- Carries the pump and flow meter on the rear wall of a drone's spray tank.
- Datum: the pump's centre on the plate's outer face; X to the left, Z up, seen from behind the drone.
- Tank: two bosses with M5 threads at X ±68, Z 28 mm. Their faces stand 2.5 mm off the tank's wall, which nothing may touch. The wall is about 170 mm wide.
- Pump, 0.39 kg: four M4 screws at X -38 and 14, Z ±31 mm. They reach 5 mm past its feet.
- Flow meter, 0.04 kg: two M4 screws at X 22 and 58, Z -88 mm, also reaching 5 mm.
- A 2 g jolt pulls with about 8 N; the pump vibrates.
- There is no room for nuts behind.
- Wet with spray liquid; 300 a year.

With no room for nuts, the plate itself has to hold the threads. At 4 mm thick it gives each M4 screw more than five turns, and the screw ends stand out 1 mm behind, clear of the tank by 1.5 mm. The 8 N load alone would allow a thinner sheet.

Laser-cut 5052-H32 suits 300 a year: the outline needs no tool, and the alloy resists wet fertiliser. The six M4 holes are then tapped.

The main panel is 164 x 84 mm, wide enough to reach both tank bosses through 5.5 mm holes. A leg 54 mm wide runs down to Z -98 mm for the flow meter, so pump and meter form one unit that is piped up before it goes on the tank. A window of 76 x 40 mm behind the pump saves about 30 g. All outer corners are rounded at 6 mm.

CAD program (build123d, mm):

```python
"""Pump plate. X is the brief's X and Y is its Z. Z 0 is the face towards the tank; the outer face, with the brief's datum, is at Z -4."""

from build123d import *

CLEAR = {3: 3.4, 4: 4.5, 5: 5.5, 6: 6.6, 8: 9}
PUMP_PLATE_SCREWS, PUMP_PLATE_SIZE, PUMP_PLATE_T, PUMP_Z = [(-68, 294), (68, 294)], (164, 84), 4, 266
PUMP_FEET = [(x, z) for x in (-38, 14) for z in (-31, 31)]
PUMP_HEAD_X = 40
METER_Z = 178
METER_SCREWS = (-18, 18)
PUMP_TAPS = [*PUMP_FEET, *((PUMP_HEAD_X + x, METER_Z - PUMP_Z) for x in METER_SCREWS)]

with BuildPart() as plate:
    with BuildSketch() as outline:
        Rectangle(*PUMP_PLATE_SIZE)
        with Locations((PUMP_HEAD_X, 0)):
            Rectangle(54, PUMP_Z - METER_Z + 10, align=(Align.CENTER, Align.MAX))
        fillet(outline.vertices(), 6)
        with Locations((-12, 0)):
            RectangleRounded(76, 40, 10, mode=Mode.SUBTRACT)
    extrude(amount=-PUMP_PLATE_T)
    for places, d in (([(x, z - PUMP_Z) for x, z in PUMP_PLATE_SCREWS], CLEAR[5]), (PUMP_TAPS, 4)):
        with Locations(*places):
            Hole(d / 2)

result = plate.part
```
